A robot's rubber track is tightened by moving its idler's axle along slots in two frame plates. At each end of the axle a link must connect it to an M12 threaded rod that lies parallel to the plate.

- Axle end: M16, at right angles to the rod, with a nut outside the link.
- A 3 mm washer lies between plate and link. The rod's centre is 13 mm from the plate.
- The rod passes a fixed lug and is set by a nut on each side of it. The lug's near face can come within 51 mm of the axle's centre, and an M12 nut 10.8 mm high must fit between.
- Load: 3.5 kN, pushing at one end of the axle and pulling at the other.
- Mud and water; must still adjust after years.
- Four per machine, 200 a year.

One link has to serve for both pushing and pulling, so I make it symmetrical about the rod. It is cut from 20 mm S355. With the 3 mm washer, half of 20 puts the tapped hole exactly 13 mm from the plate, and the thickness leaves 4 mm of wall each side of an M12 thread.

The head has a 16.5 mm hole for the axle and is about 38 mm wide there, so the M16 nut bears fully. The net section is 22 x 20 mm, and 3.5 kN gives 8 MPa. The body tapers to a 22 mm tail.

The tail ends 34 mm from the axle, which leaves 17 mm to the lug at its closest, enough for the 10.8 mm nut. The thread is 16 mm deep and stops nearly 10 short of the axle's hole.

After laser cutting the eye is tumbled, tapped and zinc-plated, so the thread stays free.

The part in FreeCAD (millimetres):

```python
"""Tension eye. The axle's centre is x = y = 0; z = 0 is the face on the washer, 3 from the plate; the rod screws in from -x."""

import FreeCAD as App
import Part
from FreeCAD import Vector

CLEARANCE = {3: 3.4, 4: 4.5, 5: 5.5, 6: 6.6, 8: 9, 10: 11, 12: 13.5, 16: 16.5}
EYE_W, EYE_TAIL, EYE_TAP = 20, 34, 16


def upright_edges(shape, x):
    """The edges along z at x, halfway up the eye."""
    return [e for e in shape.Edges
            if abs(e.CenterOfMass.x - x) < 1e-4 and abs(e.CenterOfMass.z - EYE_W / 2) < 1e-4]


corners = [(-EYE_TAIL, -11), (20, -24), (20, 24), (-EYE_TAIL, 11)]
points = [Vector(x, y, 0) for x, y in corners]
eye = Part.Face(Part.makePolygon(points + points[:1])).extrude(Vector(0, 0, EYE_W))
eye = eye.makeFillet(17, upright_edges(eye, 20))
eye = eye.makeFillet(2, upright_edges(eye, -EYE_TAIL))

eye = eye.cut(Part.makeCylinder(CLEARANCE[16] / 2, EYE_W + 2, Vector(0, 0, -1)))
eye = eye.cut(Part.makeCylinder(12 / 2, EYE_TAP, Vector(-EYE_TAIL, 0, EYE_W / 2), Vector(1, 0, 0)))

result = eye
Part.show(result)
```
